Lid for a robot's electronics bay, against rain and spray; lifted off by hand. Origin: floor, centreline, middle axle; x forward, z up, mm.

- Bay walls: y ±160, x -344 and 351; from x 226 the sides close in to ±142.5 at the nose. Their lip seal wants a surface 4 to 10 mm off, with the rim along (x, z) (-344, 314), (-135, 323), (186, 200), (318, 200), (355, 232).
- M5 posts end at (-149, ±141, 353) and (159, ±141, 319).
- Wires reach z 354 behind the axle.
- Outside: tyres from y ±187, boom post behind x -361, -356 above z 360, boom above z 400.
- Flat seats: 22 mm lamps and camera on the nose, y 0 and ±122, z 256; 16 mm sockets on the tail, y 0, 54, 78, and a 12 mm one at 101, z 342; upright, a 22 mm stop button at (-313, 141) and a 10 mm aerial at (-318, -138).

Twenty a year; tooling under 2,000 euros.

A hood over 700 mm long at twenty a year, with 2,000 euros for tooling, rules out an injection mould. Folded sheet would need welded seams at every slanting corner. I choose ABS with a 3 mm wall, vacuum formed over a one-sided tool, trimmed on a router, drilled in a jig and painted. The hood has about 1.6 times the area of its plan, so the sheet must start at 5 mm to leave 3 on average; a 3 mm sheet would end near 1.9.

The process wants walls that release and edges that don't thin too far. The sides lean 3 degrees, and edges are rounded to 6 mm outside. The lower skirt steps out a few millimetres and laps over the bay's walls, so water drips off outside the seal. A narrow flange stiffens the rim; at its widest it ends 177 mm from the centreline, 10 mm short of the tyres.

The deck falls about 4 degrees toward the nose to shed rain. At each post a notch, open to the side, brings the skin down to the thread, so short screws do. Both tail corners are sunk to level pads at z 336, where the stop button and the aerial seat squarely.

The model, in CadQuery:

```python
"""Cover. A hood that laps over the hull all round: it sheds rain, and its whole rim closes on the seal."""

import math
import cadquery as cq

SIDES = (-1, 1)
CLEAR = {3: 3.4, 4: 4.5, 5: 5.5, 6: 6.6, 8: 9.0}  # ISO 273, medium
TUB_TOP = 200
PANEL_HOLE = 22.3
SOCKET_HOLE = 16.2
TOOL_HOLE = 12.2
ELBOW_HOLE = 10.2
COVER_T, COVER_R, COVER_DRAFT, COVER_HALF, SKIRT_HALF = 3, 6, 3, 163, 167
DECK_Z, DECK_FALL, SHOULDER_Z, SHOULDER_FALL, FACET_FALL, LEDGE = 361, 0.07, 335, 0.11, 0.46, 13
BONNET_X, BONNET_ANGLE, NOSE_TAPER, BONNET_FACET = 226, 25, 0.14, 0.24
COVER_NOSE, NOSE_Z, NOSE_LEAN, COVER_TAIL, TAIL_Z, TAIL_LEAN = 359, 280, 4, -353, 313, 22
PARTING = ((-400, 311), (-135, 323), (186, TUB_TOP), (318, TUB_TOP), (355, 232), (400, 232))
COVER_TRIM = ((-358, 172), (BONNET_X, 177), (368, 156))
WELLS = ((-149, 356), (159, 322))
WELL_L = 22
WELL_BACK = 124
POST_Y = 141
CORNER_X, CORNER_Y, CORNER_Z, STUB_AERIAL = -288, 118, 336, (-318, -138)
STOP_AT = (-313, 141)
HATCH_X, HATCH_HALF, HATCH_DEEP = (-300, -72), 96, 1.2
LAMP_Y, LAMP_Z, SOCKET_Y, SOCKET_Z = 122, 256, {"boom": 0, "tilt": 54, "head": 78, "tool": 101}, 342
UP, DOWN = (0, 0, 1), (0, 0, -1)


def tan(degrees):
    return math.tan(math.radians(degrees))


def at(point, out):
    """A place on a face, with z pointing out of the metal."""
    return cq.Plane(origin=point, normal=out)


def both_sides(point, normal):
    return tuple(((point[0], side * point[1], point[2]), (normal[0], side * normal[1], normal[2])) for side in SIDES)


def cover_ends(proud):
    bonnet = ((BONNET_X - 6 * proud, 0, DECK_Z - DECK_FALL * BONNET_X), (tan(BONNET_ANGLE), 0, 1))
    return bonnet, ((COVER_NOSE + proud, 0, NOSE_Z), (1, 0, tan(NOSE_LEAN))), ((COVER_TAIL - proud, 0, TAIL_Z), (-1, 0, tan(TAIL_LEAN)))


def cover_walls(half, drop):
    return (*both_sides((0, half, SHOULDER_Z - drop), (0, 1, tan(COVER_DRAFT))), *both_sides((BONNET_X, half, SHOULDER_Z - SHOULDER_FALL * BONNET_X - drop), (NOSE_TAPER, 1, tan(COVER_DRAFT))))


def recess(x0, x1, y, z, side):
    return ((0, 0, z), DOWN), ((x0, 0, z), (-1, 0, -tan(10))), ((x1, 0, z), (1, 0, -tan(10))), ((0, side * y, z), (0, -side, -tan(10)))


CROWN = (((0, 0, DECK_Z), (DECK_FALL, 0, 1)), *cover_ends(0), *cover_walls(COVER_HALF, 0), *both_sides((0, COVER_HALF, SHOULDER_Z), (SHOULDER_FALL, FACET_FALL, 1)),
         *both_sides((BONNET_X, COVER_HALF, SHOULDER_Z - SHOULDER_FALL * BONNET_X), (BONNET_FACET, 0.5, 1)))
SKIRT = (((0, 0, SHOULDER_Z - LEDGE + 5), (SHOULDER_FALL, 0, 1)), *cover_ends(1), *cover_walls(SKIRT_HALF, LEDGE + 5), *both_sides((0, COVER_HALF, SHOULDER_Z - LEDGE), (SHOULDER_FALL, 0.9, 1)))
SCREW_WELLS = tuple(recess(x - WELL_L / 2, x + WELL_L / 2, WELL_BACK, z, side) for x, z in WELLS for side in SIDES)
CORNERS = tuple(recess(COVER_TAIL - 60, CORNER_X, CORNER_Y, CORNER_Z, side) for side in SIDES)
NOSE_PLACES = [at((COVER_NOSE + 1 + (NOSE_Z - LAMP_Z) * tan(NOSE_LEAN), y, LAMP_Z), SKIRT[2][1]) for y in (-LAMP_Y, LAMP_Y, 0)]
TAIL_PLACES = {name: at((COVER_TAIL - 1 + (SOCKET_Z - TAIL_Z) * tan(TAIL_LEAN), y, SOCKET_Z), SKIRT[3][1]) for name, y in SOCKET_Y.items()}
ARM_PLACES, STOP = [TAIL_PLACES[name] for name in ("boom", "tilt", "head")], at((*STOP_AT, CORNER_Z), UP)
COVER_HOLES = [([*NOSE_PLACES, STOP], PANEL_HOLE), (ARM_PLACES, SOCKET_HOLE), ([TAIL_PLACES["tool"]], TOOL_HOLE), ([at((*STUB_AERIAL, CORNER_Z), UP)], ELBOW_HOLE),
               ([at((x, side * POST_Y, z), UP) for x, z in WELLS for side in SIDES], CLEAR[6])]


def polyhedron(facets, grow):
    body = cq.Workplane("XY", origin=(0, 0, 300)).box(900, 500, 300)
    for point, normal in facets:
        beyond = cq.Workplane(at(point, normal)).workplane(offset=grow).box(3000, 3000, 1500, centered=(True, True, False))
        body = body.cut(beyond)
    return body


def faceted(facets, recesses, inset):
    core = polyhedron(facets, -COVER_R)
    for r in recesses:
        core = core.cut(polyhedron(r, COVER_R))
    # the outer skin of the shell, filled, is the core grown with round edges
    skins = core.solids().shell(COVER_R - inset).shells().vals()
    outer = max(skins, key=lambda skin: skin.BoundingBox().DiagonalLength)
    return cq.Workplane(obj=cq.Solid.makeSolid(outer))


def cover_form(inset):
    """The cover's body on its stepped base: the outside at inset 0, the inside at one wall."""
    crown, skirt, wider = faceted(CROWN, SCREW_WELLS + CORNERS, inset), faceted(SKIRT, CORNERS, inset), inset * tan(15)
    deck = cq.Plane(origin=(sum(HATCH_X) / 2, 0, DECK_Z - DECK_FALL * sum(HATCH_X) / 2), xDir=(1, 0, -DECK_FALL), normal=CROWN[0][1])
    panel = (
        cq.Sketch()
        .rect(HATCH_X[1] - HATCH_X[0] + 2 * wider, 2 * HATCH_HALF + 2 * wider)
        .vertices()
        .fillet(12 + wider)
    )
    hatch = cq.Workplane(deck).workplane(offset=-inset - HATCH_DEEP).placeSketch(panel).extrude(HATCH_DEEP + 0.5, taper=-60)
    base = cq.Workplane("XZ").polyline([*PARTING[::-1], (PARTING[0][0], 130), (PARTING[-1][0], 130)]).close()
    if inset < COVER_T:
        base = base.offset2D(COVER_T - inset)
    return (
        crown.union(skirt)
        .cut(hatch)  # sunk panel in the rear deck
        .union(base.extrude(215, both=True))
    )


def cover_trim():
    corners = [(x, -y) for x, y in COVER_TRIM] + [(x, y) for x, y in COVER_TRIM[::-1]]
    return cq.Sketch().polygon([*corners, corners[0]]).vertices().fillet(10)


outside, inside = cover_form(0), cover_form(COVER_T)
trim = cq.Workplane("XY", origin=(0, 0, TUB_TOP - 20)).placeSketch(cover_trim()).extrude(220)
cover = outside.cut(inside).intersect(trim)
for places, diameter in COVER_HOLES:
    for place in places:
        cover = cover.cut(cq.Workplane(place).circle(diameter / 2).extrude(1.5 * COVER_T, both=True))

result = cover
```
